Design the shaft of the idler pulley in a toothed-belt slide, 1,200 a year, for dry indoor use at up to 600 rpm. Measured along it from the belt's middle, two bearings with 8 mm bores are centred at −20 mm (5 mm wide) and +20 mm (6 mm wide). The +20 bearing locates the shaft lengthwise; the other floats in its seat, and both inner rings must sit tight. The pulley has a 9 mm bore and end faces at ±9 mm, and is held by two M4 set screws at ±4 mm. The shaft is pushed in from the +20 side, through a 17 mm passage and the waiting pulley. The belt pulls with up to 530 N, square to the shaft.

Each bearing takes 265 N, so bending at the middle is at most 265 × 20 = 5,300 N mm. On an 8 mm round that gives 105 MPa, which 303 stainless carries at about half its yield. It also turns cleanly and needs no plating.

The diameters follow the order of fitting. An 8 mm journal leads, then comes an 8.98 mm seat that slips into the pulley, then an 11 mm collar, then the second journal. The collar fills the 8 mm between pulley and locating bearing, so it sets the place of both. The journals are ground 0.004 mm over size to hold the inner rings.

A flat 14 mm long and 0.5 mm deep lies under both set screws, so their marks don't jam the pulley when it comes off. The shaft is 45.5 mm long and ends flush with the bearings' outer faces.

The part in CadQuery (millimetres):

```python
"""Idler shaft."""

import math
import cadquery as cq

LEAD_IN = 0.4
BEARING_BORE, BEARING_X = 8, 20  # one bearing to each side of the belt, so that they share its pull evenly
BEARING_W = 5
CAP_BEARING_W = 6
PULLEY_FACE = 16
FLANGE_T = 1
PULLEY_HALF = PULLEY_FACE / 2 + FLANGE_T
SHAFT_D = BEARING_BORE
PULLEY_BORE, COLLAR_D = 9, 11
JOURNAL_TIGHT, SLIP = 0.004, 0.02  # the middle of k5 under the bearings; the pulley slips on
FLAT_L, FLAT_DEEP = 14, 0.5
CENTRE_DEEP, CENTRE_ANGLE = 2, 60  # the centre hole in the end that enters first
SEAT_START, JOURNAL_END = BEARING_X - BEARING_W / 2, BEARING_X + BEARING_W / 2  # the far bearing's faces
COLLAR_END, SHAFT_END = BEARING_X - CAP_BEARING_W / 2, BEARING_X + CAP_BEARING_W / 2  # the locating bearing's faces


def shaft_steps(reach):
    """Diameter, start and end of each step: the input end if it has one, journal, pulley seat, collar, journal."""
    journal = SHAFT_D + JOURNAL_TIGHT
    steps = [(journal, -JOURNAL_END, -SEAT_START), (PULLEY_BORE - SLIP, -SEAT_START, PULLEY_HALF), (COLLAR_D, PULLEY_HALF, COLLAR_END), (journal, COLLAR_END, SHAFT_END)]
    return [(SHAFT_D - SLIP, -reach, -JOURNAL_END)] * (reach > JOURNAL_END) + steps


reach = JOURNAL_END

part = cq.Workplane("XY")
for d, start, end in shaft_steps(reach):
    part = part.union(cq.Workplane("XY", origin=(0, 0, start)).circle(d / 2).extrude(end - start))
part = part.faces("<Z or >Z").edges().chamfer(LEAD_IN)

flat = cq.Workplane("XY", origin=(PULLEY_BORE / 2 - FLAT_DEEP, 0, 0)).box(
    PULLEY_BORE, PULLEY_BORE, FLAT_L, centered=(False, True, True)
)
centre = (
    cq.Workplane("XZ", origin=(0, 0, -reach))
    .polyline([(0, 0), (CENTRE_DEEP * math.tan(math.radians(CENTRE_ANGLE / 2)), 0), (0, CENTRE_DEEP)])
    .close()
    .revolve(360, (0, 0, 0), (0, 1, 0))
)

result = part.cut(flat).cut(centre)
```
